The shield of a toy robot plugs into its left fist. Datum: y = 0 at the fist's mouth, +y into the fist, the socket's centre at x = z = 0.

- Socket: 7.1 mm wide in x and 11.1 mm high at the mouth, narrowing by 0.55 degrees a side.
- The fist's end is round, with a 10 mm radius about a line along z, so the socket's sides start only at y = 0.65. Grooves between the fingers, 1.4 mm deep, cross it at z = -5.6, 0 and 5.6.
- A web stands across the socket; its far face lies at y = 12.95. There is free room behind it.
- The shield should cover fist and forearm from the front, at least 90 x 45 mm, and look spiked without being sharp.
- It snaps in, and comes out with a firm pull.
- Worst handling: a child lifts the whole toy by the shield's edge, 7 N along y, up to 65 mm from the socket. Falls add knocks to that.

For children from 3 years; 100,000 pieces a year.

Everything hangs on the peg, so it is a closed box at its root: 7 x 11 mm outside with 1.6 mm walls. A pull of 7 N, 65 mm up, gives 7 x 65/114 = 4 MPa there, about a tenth of what ABS bears. The rest is for knocks.

The peg tapers with its socket, so it seats without rattle and leaves the mould. Two slits in one side wall free a tongue 4 mm wide with a 0.78 mm barb that snaps in behind the web. The slits start 3.5 mm inside the fist, away from the most loaded section. The barb's back slants, so a firm pull frees it. It is the one undercut, and a slide in the injection mould forms it.

The plate is 100 mm high and 51 mm wide, curved to a 55 mm radius, and stands 8 mm off the fist. The curve stiffens a 1.6 mm wall. The four big spikes have rounded tips and are hollowed from behind, except where the peg's foot stands, so they don't leave sink marks.

The part in FreeCAD (millimetres):

```python
"""Shield. The fist's mouth lies on y = 0, with the socket's centre at x = 0, z = -6; the face looks to -y."""

import math
import FreeCAD as App
import Part
from FreeCAD import Vector


def flipped(outline, side=-1):
    return [(side * p[0], *p[1:]) for p in outline]


def whole(half):
    """A symmetric outline from its half at +u."""
    return half + [p for p in flipped(half[::-1]) if p[0]]


WALL = 1.6
X = Vector(1, 0, 0)
Y = Vector(0, 1, 0)
Z = Vector(0, 0, 1)
SIDES = (1, -1)  # left, right
SHIELD_BACK = 1
SHIELD_KEY, SHIELD_CATCH, SHIELD_BARB = (7, 11), 13, 0.65  # the shield's peg, how deep in the fist it catches, and how far the barb passes the peg's side at the mouth
SHIELD_SEAT, SHIELD_TONGUE, SHIELD_SLIT = 0.6, 4, 3.5  # the peg's shoulder, the width of its catch, and where the slits beside it start
SHIELD = whole([(0, 41), (6, 34.5), (21, 32, 1), (24.6, 3, 2), (19.5, -38.5, 1), (12.5, -45.5, 1), (4.5, -45.5), (3, -43)])
SHIELD_R, SHIELD_STAND = 55, 8  # its curve, and its distance from the fist
SHIELD_SPIKES, SPIKE_PITCH, TOP_SPIKE, SHIELD_PEG_Z = 4, 15, 16.5, -6


def contour(outline):
    """A closed wire through corners (u, v) or (u, v, radius)."""
    corners, turns = [Vector(*p[:2]) for p in outline], []
    for k, p in enumerate(corners):
        r = outline[k][2] if len(outline[k]) > 2 else 0
        if not r:
            turns.append((p,))
            continue
        a = (corners[k - 1] - p).normalize()
        b = (corners[(k + 1) % len(corners)] - p).normalize()
        half = a.getAngle(b) / 2
        middle = (a + b).normalize()
        turns.append((p + a * (r / math.tan(half)), p + middle * (r / math.sin(half) - r), p + b * (r / math.tan(half))))
    edges = []
    for turn, following in zip(turns, turns[1:] + turns[:1]):
        if len(turn) > 1:
            edges.append(Part.Arc(*turn).toShape())
        edges.append(Part.makeLine(turn[-1], following[0]))
    return Part.Wire(edges)


def shrunk(outline, by):
    """The outline moved inward."""
    corners = [Vector(*p[:2]) for p in outline]
    edges = list(zip(corners, corners[1:] + corners[:1]))
    hand = math.copysign(1, sum(a.cross(b).z for a, b in edges))
    normals = [Z.cross(b - a).normalize() * hand for a, b in edges]
    moved = []
    for k, p in enumerate(corners):
        m, n = normals[k - 1], normals[k]
        turn = m.cross(n).z
        u, v = p.x + by * (n.y - m.y) / turn, p.y + by * (m.x - n.x) / turn
        radius = outline[k][2] if len(outline[k]) > 2 else 0
        moved.append((u, v, radius and max(radius - by * math.copysign(1, turn * hand), 0.2)))
    return moved


def oblong(u0, u1, v0, v1):
    return [(u0, v0), (u1, v0), (u1, v1), (u0, v1)]


def pad(outline, start, end, draft=0.0):
    """The outline (x, z) extruded from y = -start to y = -end, narrowing by the draft."""
    upright = App.Rotation(X, 90)
    first = contour(outline)
    first.Placement = App.Placement(Vector(0, -start, 0), upright)
    if not draft:
        return Part.Face(first).extrude(Vector(0, start - end, 0))
    last = contour(shrunk(outline, abs(end - start) * math.tan(math.radians(draft))))
    last.Placement = App.Placement(Vector(0, -end, 0), upright)
    return Part.makeLoft([first, last], True, True)


def spun(at, profile, seam=53):
    """The profile (radius, height) revolved about the line through at, with its height towards -y."""
    solid = Part.Face(contour(profile)).revolve(Vector(0, 0, 0), Y, 360)
    solid.Placement = App.Placement(at, App.Rotation(Y, seam) * App.Rotation(X, 180))
    return solid


def rod(at, length, d, end_d, seam=53):
    """A tapered rod from at towards -y."""
    solid = Part.makeCone(d / 2, end_d / 2, length)
    solid.Placement = App.Placement(at, App.Rotation(Y, seam) * App.Rotation(X, 90))
    return solid


def stud(at, d, high):
    """A rivet head or blunt spike, rooted 1 mm under its foot."""
    tip = min(d / 5, 0.8)
    return spun(at, [(0, -1), (d / 2, -1), (d / 2 - 0.05, 0), (tip + (d / 5 if high < d / 2 else 0), high, tip), (0, high)])


def shield_face(rise):
    """All that lies behind the shield's curved face, raised by rise."""
    return Part.makeCylinder(SHIELD_R + rise, 130, Vector(0, SHIELD_R - SHIELD_STAND - WALL, -65))


def on_shield(x, z, rise=0.0):
    return Vector(x, SHIELD_R - SHIELD_STAND - WALL - math.sqrt((SHIELD_R + rise) ** 2 - x * x), z)


def raised(outlines, rise):
    """The outlines as plates that end at the curved face, raised by rise."""
    body = shield_face(rise)
    return [solid for o in outlines for solid in pad(o, SHIELD_BACK, 15, 0.6).common(body).Solids]


def shield_skin():
    horn = whole([(9.5, 24.5, 8), (16, 35, 14), (14, 46.5, 0.6), (11, 38, 5)])
    clamps = [flipped([(14, z - 3.8), (25.6 - d, z - 6), (24.6 - d, z + 6), (14, z + 3.3)], s) for z, d in ((16, 0), (-16, 1.2)) for s in SIDES]
    skin = raised([SHIELD], 1.1)[0]
    field = pad(whole([(17.3, 28), (20.3, 3), (15.6, -35.5), (10.5, -41), (6.5, -41), (5, -38.5)]), 1, 15)
    skin = skin.cut(field.cut(shield_face(0)))  # the field inside the rim
    skin = skin.fuse(raised(clamps, 2))
    skin = skin.fuse(raised([horn], 1.9))
    skin = skin.fuse(raised([whole([(8.2, 36.5), (0, 56.5, 1.2)])], 1.4))
    skin = skin.fuse(raised([whole([(5.2, 38.5), (0, 51)])], 2.4))
    skin = skin.fuse(spun(on_shield(0, 30.5), [(0, 0), (6, 0), (5.6, 2.8), (4.2, 2.8), (3.8, 2.2), (3, 2.2), (2.6, 3), (0, 3)]))
    spikes = [on_shield(0, TOP_SPIKE - k * SPIKE_PITCH) for k in range(SHIELD_SPIKES)]
    skin = skin.fuse([rod(at + Y, 2.1, 10.4, 10) for at in spikes])
    skin = skin.fuse([stud(at - Y * 1.2, 7.8, 7) for at in spikes])
    skin = skin.fuse([stud(on_shield(s * 10.3, TOP_SPIKE - (k + 0.5) * SPIKE_PITCH), 5.6, 3.2) for k in range(SHIELD_SPIKES - 1) for s in SIDES])
    rivets = [(17, z, 2) for z in (15.6, -16.4)]
    rivets += [(21.6 - d, z + dz, 2) for z, d in ((16, 0), (-16, 1.2)) for dz in (-2.8, 2.8)]
    rivets += [(18.8, 29.9, 1.1), (18.8, -27, 1.1), (17.4, -36.6, 1.1), (10, -43.2, 1.1)]
    heads = [stud(on_shield(s * x, z, rise), 2.4, 0.8) for x, z, rise in rivets for s in SIDES]
    return skin.fuse(heads + [stud(on_shield(0, 42, 2.4), 2.4, 0.8)])


wide, high, end = SHIELD_KEY[0] / 2, SHIELD_KEY[1] / 2, SHIELD_CATCH + 2.6
key, tongue = oblong(-wide, wide, SHIELD_PEG_Z - high, SHIELD_PEG_Z + high), SHIELD_TONGUE / 2
stand = pad(shrunk(key, -0.6), -SHIELD_SEAT, SHIELD_STAND + 0.5, -0.6)

shield = shield_skin().cut(shield_face(-WALL))
clear = pad(shrunk(key, -0.8), SHIELD_STAND - 1, SHIELD_STAND + 8, -0.6)
shield = shield.cut([rod(on_shield(0, TOP_SPIKE - k * SPIKE_PITCH, -WALL - 0.1), 6.8, 6, 1.1).cut(clear) for k in range(SHIELD_SPIKES)])
shield = shield.fuse([stand, pad(key, 0, -end, 0.55)])  # box peg
barb = [(wide - 0.3, SHIELD_CATCH - 0.15), (wide + SHIELD_BARB, SHIELD_CATCH + 0.4), (wide + SHIELD_BARB, SHIELD_CATCH + 0.8), (wide - 0.3, end)]
catch = Part.Face(contour(barb)).extrude(Z * (2 * tongue - 0.8))
catch.translate(Z * (SHIELD_PEG_Z + 0.4 - tongue))
shield = shield.fuse(catch).removeSplitter()  # its catch, on a tongue in the side wall
slits = [oblong(0, wide + 1, z - 0.5, z + 0.5) for z in (SHIELD_PEG_Z - tongue - 0.5, SHIELD_PEG_Z + tongue + 0.5)]
shield = shield.cut([pad(shrunk(key, WALL), -end, SHIELD_STAND, 0.55)] + [pad(slit, -end, -SHIELD_SLIT, 0.55) for slit in slits])

result = shield.removeSplitter()
Part.show(result)
```
